We need the straight member between the shoulder and elbow of a robot arm. An aluminium end fitting enters each end with a spigot 80.9 mm in diameter and 25 mm long, and stops on an 86 mm shoulder. The two shoulders stand 227.4 mm apart, and the outside should run flush with them. Both fittings must sit at the same angle: each has a 4 mm radial pin hole 12.5 mm from its shoulder, both on one side. Power and data wires pass through the middle; the fittings leave them 74 mm. The worst load is 240 N m, in bending or twist, when a joint brake slips. Keep it light, since the shoulder lifts it. Indoor use, 6,000 a year.

A round tube carries bending and twist equally well and leaves its middle free for wires. I saw it from extruded 6061-T6, 86 mm outside and 80 mm inside, and face it to 227.4 mm.

Only the ends need accurate bores. Each is opened to 81 mm, which leaves 0.05 mm of adhesive all round the spigot. The seat is 26 mm deep, so the 25 mm spigot stops on its shoulder and not on the step inside. A 0.4 mm chamfer leads it in.

The wall is thinnest at the seats, 2.5 mm. There 240 N m / 13,300 mm³ gives 18 MPa. Even three times that beside a pin hole is far below the alloy's yield of about 275 MPa. The bond carries 240 N m / 40.5 mm / 6,360 mm² = 0.9 MPa in twist. Two 4 mm holes, 12.5 mm from the ends and in line, set the fittings' angle.

The model, in build123d:

```python
"""Upper arm tube."""

import math
from dataclasses import dataclass
from build123d import *

UPPER_ARM = 425
UPPER_ARM_OFFSET = 138
EDGE = 0.4  # lead-in chamfer
CORD, GLAND = 1.5, (1.2, 2)  # an O-ring's cord, and the depth and width of its groove: squeezed 20%, filled 74%
CLAMP_ROOM = 6.3
NECK_DROP = 2.5
BAND = 1.3


@dataclass(frozen=True)
class Coupling:
    name: str
    band: float  # radius over the flat ring
    teeth: int
    tube_d: float  # the arm tube that ends in it
    flare: float  # length of that tube's cone
    dowel: float  # angle from the key tooth to that tube's dowels

    clamp = property(lambda c: c.band - BAND)
    screw = property(lambda c: c.band - 6.7)
    ridge = property(lambda c: c.band - 11)
    neck = property(lambda c: c.ridge - NECK_DROP)
    socket = property(lambda c: c.neck - 3)
    bore = property(lambda c: c.socket - 3)
    seat_d = property(lambda c: c.tube_d - 2 * (TUBE_WALL - TUBE_BORED))


ARM_COUPLING = Coupling("Large", band=58, teeth=16, tube_d=86, flare=14, dowel=180)
TUBE_WALL, TUBE_LAP, TUBE_COLLAR, TUBE_STUB = 3, 25, 3.5, 2
TUBE_BORED = 0.5
TUBE_PIN = (4, 6)
NECK_BORE = 66
NECK_ROOM = 3.1
BEARING_TOP = 0.5
WASHER_AT = 2.5
WASHER = 1
SHIM = 1
SHAFT_FLAT = 0.6
STAR = 1.5
STAR_AT = WASHER_AT + WASHER
SPRING_AT = STAR_AT + STAR + WASHER
CIRCLIP_TOP = 10.7
BOARD_AT = 22
BOARD = 1.6
SPACER = 6
PLATE = 1.5
SEAL = 4
SEAL_PLAY = 0.5
PRELOAD = 1.4
TUBE_SEAT = 9
WEAR_RING = 2.5
SHIELD = 0.5


@dataclass(frozen=True)
class Module:
    """A joint: z runs from the output toward the lid, the fixed port looks along +x, and the two axes cross at the origin."""
    name: str
    r: float  # barrel
    wall: float
    blend: float  # between barrel and port
    out: float  # to the middle of the output's flat ring
    port: float  # to the middle of the port's flat ring
    rim: float  # the lid's slanted seat, on the axis
    slant: float
    top: float  # of the lid
    top_r: float
    top_edge: float
    posts: tuple  # angles of the lid screws
    post_r: float
    gear_face: float  # output face of the gear
    gear_seat: float
    floor: float
    gear: tuple  # diameters: outer ring, output ring, cam
    gear_ring: float  # length of the outer ring
    gear_seal: float  # bore of the O-ring behind it
    cam: float  # length of the wave generator
    gear_screws: tuple  # thread, length, count, circle
    flange_screws: tuple
    cam_screws: tuple  # none: it is keyed, and clamped by the front bearing
    cam_hub: tuple  # the shaft's seat and collar for it
    wear_d: float
    motor: tuple  # diameters: stator, air gap, rotor bore
    stack: float
    coil: float  # height of the end windings
    bearing: tuple  # bore, outside, width
    preload: tuple  # wave washer behind the front bearing: bore, sheet, newtons
    seal_case: float  # of the front seal
    circlip: tuple  # DIN 471: thickness, groove, width, lugs
    clutch: tuple  # spring and washers on the brake star: outside, free height, newtons
    shaft_bore: float
    tube: tuple  # outside, bore
    deck: float
    pin: tuple  # radius and angle of the brake pin
    ribs: tuple
    encoder: tuple  # motor ring: bore, outside, pole pairs
    nonius: tuple  # output ring: bore and outside of its two tracks, pole width
    board_r: float
    plugs: tuple  # name, x, y and angle of each: motor, power and data to the port, power and data to the cable tube
    rise: float  # x of the wires that come up from the port
    seats: tuple  # angles of the three wires in the cable tube
    bay: tuple  # x and half width of the cover plate's opening
    grommet: tuple  # its hole in the panel, flanges
    lead_hole: float
    wire: float
    rated: float
    peak: float
    drop: float = 0  # by which a longer barrel sets the works further from the lid

    clamped = property(lambda m: m.name == "Large")
    room = property(lambda m: CLAMP_ROOM if m.clamped else NECK_ROOM)
    port_r = property(lambda m: m.r - 1)
    port_bore = property(lambda m: ARM_COUPLING.bore if m.clamped else NECK_BORE / 2)
    mouth = property(lambda m: m.room - m.out)
    wear_seat = property(lambda m: m.mouth + WEAR_RING)
    sleeve_r = property(lambda m: m.motor[0] / 2 + m.wall)
    seal_d = property(lambda m: m.bearing[0] + 3)
    brake_d = property(lambda m: m.bearing[0] - 1)
    flats = property(lambda m: m.brake_d - 2 * SHAFT_FLAT)
    circlip_at = property(lambda m: CIRCLIP_TOP - m.circlip[0])
    spring_height = property(lambda m: m.circlip_at - SHIM - SPRING_AT)
    boss_r = property(lambda m: m.bearing[1] / 2 + 3.5)
    shoulder_d = property(lambda m: m.bearing[1] - 3)
    pilot_end = property(lambda m: m.gear_face + FLANGE_PILOT)
    pilot_d = property(lambda m: m.gear[2] + 1.5)
    flange_groove = property(lambda m: m.pilot_d - 2 * GLAND[0])
    flange_seal = property(lambda m: math.floor(m.flange_groove))
    shield_d = property(lambda m: m.gear_seal + 2 * CORD)
    shield_seat = property(lambda m: m.gear_seat + GLAND[0] + SHIELD)
    waist = property(lambda m: m.motor[2] + 2)
    front_bearing = property(lambda m: m.pilot_end - m.bearing[2])
    front_seal = property(lambda m: m.front_bearing - PRELOAD - SEAL_PLAY - SEAL)
    rear_bearing = property(lambda m: m.deck + BEARING_TOP - m.bearing[2])
    rear_seal = property(lambda m: m.rear_bearing - 1 - SEAL)
    hub_end = property(lambda m: m.front_seal - TUBE_SEAT)
    tube_seat = property(lambda m: m.tube[0] - 0.5)
    stack_top = property(lambda m: m.rear_seal - 1)
    leads_at = property(lambda m: m.stack_top + m.coil + m.wire / 2 + 0.2)
    lead_spots = property(lambda m: [k * (m.wire + 0.8) for k in (-1, 0, 1)])
    cam_seat = property(lambda m: m.pilot_end + 1 + m.cam)
    board_top = property(lambda m: m.deck + BOARD_AT + BOARD)
    plate_top = property(lambda m: m.board_top + SPACER + PLATE)


LARGE = Module("Large", r=58.5, wall=4, blend=7, out=65, port=UPPER_ARM_OFFSET - 65, rim=39, slant=20, top=70, top_r=52.5, top_edge=8,
               posts=(45, 135, 225, 315), post_r=48, gear_face=-53, gear_seat=-21, floor=9, gear=(110, 82, 61), gear_ring=22, gear_seal=88, cam=10,
               gear_screws=(4, 30, 12, 102), flange_screws=(4, 12, 12, 74), cam_screws=(3, 12, 4, 37), cam_hub=(28, 44), wear_d=113,
               motor=(76, 52, 30), stack=20, coil=5, bearing=(25, 37, 7), preload=(30.6, 0.5, 150), seal_case=32, circlip=(1.2, 22.9, 3, 4.4), clutch=(36, 4.4, 390),
               shaft_bore=20.5, tube=(19, 16), deck=18, pin=(43, 180), ribs=(105, 135, 165, 195, 225, 255), encoder=(42, 50, 56), nonius=(20, 34, 1.5), board_r=52.5,
               plugs=(("Motor plug", 34, -13.5, 0), ("Power plug", 34, 11, 0), ("Data plug", 34, 21, 0), ("Power plug", 34, -1, 0), ("Data plug", 22, 14, 0)),
               rise=48, seats=(240, 0, 120), bay=(17, 25), grommet=(12, 16), lead_hole=10, wire=2.2, rated=108, peak=150)
FLANGE_PILOT = 6.5
CUT = Mode.SUBTRACT


def figure(points, plane=Plane.XZ):
    """A closed outline; a point with a third number is reached by an arc of that radius."""
    with BuildSketch(plane) as sketch:
        with BuildLine():
            for a, b in zip(points, [*points[1:], points[0]]):
                if len(b) == 3:
                    RadiusArc(a[:2], b[:2], b[2])
                elif math.dist(a[:2], b) > 1e-6:
                    Line(a[:2], b)
        make_face()
    return sketch.sketch


def steps(start, *lands):
    """Points (radius, z) along lands given as (diameter, z where it ends)."""
    chain = []
    for d, end in lands:
        chain += [(d / 2, start), (d / 2, end)]
        start = end
    return chain


def eased(chain, side=1, c=EDGE):
    """Chamfers both ends of an outside (1) or a bore (-1)."""
    (r0, z0), (r1, z1) = chain[0], chain[-1]
    return [(r0 - side * c, z0), (r0, z0 + c), *chain[1:-1], (r1, z1 - c), (r1 - side * c, z1)]


def reverse(chain):
    """The same chain from its other end; an arc's radius stands with the point that it reaches."""
    return [(*p[:2], *(-r for r in q[2:])) for p, q in zip(chain[::-1], [(), *chain[:0:-1]])]


def turned(outside, inside=None):
    """A solid of revolution about z between two chains that both rise."""
    inside = inside or [(0, outside[0][1]), (0, outside[-1][1])]
    with BuildPart() as body:
        revolve(figure(outside + reverse(inside)), Axis.Z)
    return body.part


def facing(point, way):
    return Plane(point, z_dir=way).location


def tube_starts(c):
    """From the coupling's middle plane to the plain tube."""
    return CLAMP_ROOM + TUBE_COLLAR + c.flare + TUBE_STUB


def dowel_place(c, z):
    return Rot(0, 0, c.dowel) * facing((c.tube_d / 2, 0, z), (1, 0, 0))


def dowel_hole(c, z):
    return dowel_place(c, z) * turned(steps(-3 * TUBE_WALL, (TUBE_PIN[0], 1)))


UPPER_TUBE = UPPER_ARM - 2 * (LARGE.port + tube_starts(ARM_COUPLING))


def tube_profile(c, length):
    seat = TUBE_LAP + 1
    return steps(0, (c.tube_d, length)), eased(steps(0, (c.seat_d, seat), (c.tube_d - 2 * TUBE_WALL, length - seat), (c.seat_d, length)), -1)


c = ARM_COUPLING
length = UPPER_TUBE

with BuildPart() as tube:
    add(turned(*tube_profile(c, length)))
    add([dowel_hole(c, z) for z in (TUBE_LAP / 2, length - TUBE_LAP / 2)], mode=CUT)

result = tube.part
```
